A spur pinion sits on a motor shaft inside a grease-filled gear chamber, and this washer keeps it against its shoulder. The pinion's bore is 22 mm, its keyway reaches 13.8 mm from the axis, and its tooth roots lie on 39 mm. The shaft ends 9 mm inside the bore and takes an M6 screw with a head 10 mm across and 6 mm high. The chamber's roof is 12 mm from the pinion's end. Spur teeth give no thrust along the shaft, so only vibration has to be resisted. One is used in each of 400 machines a year.

The washer must bridge the bore and its keyway but stay below the teeth. At 32 mm across it covers the keyway by 2.2 mm and stops 3.5 mm short of the tooth roots.

It is laser-cut from 3 mm S235, tumbled to take off the burrs and zinc plated. With the 6 mm screw head on it, at least 3 mm remains below the chamber's roof. The hole is 6.6 mm, for M6.

The plate spans from the screw's head to the edge of the bore, and a full M6 preload would dish it. The screw is therefore tightened lightly and held with thread locker, which is enough where there is no thrust.

The model, in FreeCAD:

```python
"""Pinion washer."""

import FreeCAD as App
import Part
from FreeCAD import Vector

CLEARANCE = {3: 3.4, 4: 4.5, 5: 5.5, 6: 6.6, 8: 9, 10: 11, 12: 13.5, 14: 15.5, 16: 17.5}


def make_washer_plate(d, bore_d, thickness, holes=(), hole_d=0):
    plate = Part.makeCylinder(d / 2, thickness)
    plate = plate.cut(Part.makeCylinder(bore_d / 2, thickness))
    for x, y in holes:
        plate = plate.cut(Part.makeCylinder(hole_d / 2, thickness, Vector(x, y, 0)))
    return plate


PINION_WASHER = (32, CLEARANCE[6], 3)

result = make_washer_plate(*PINION_WASHER)
Part.show(result)
```
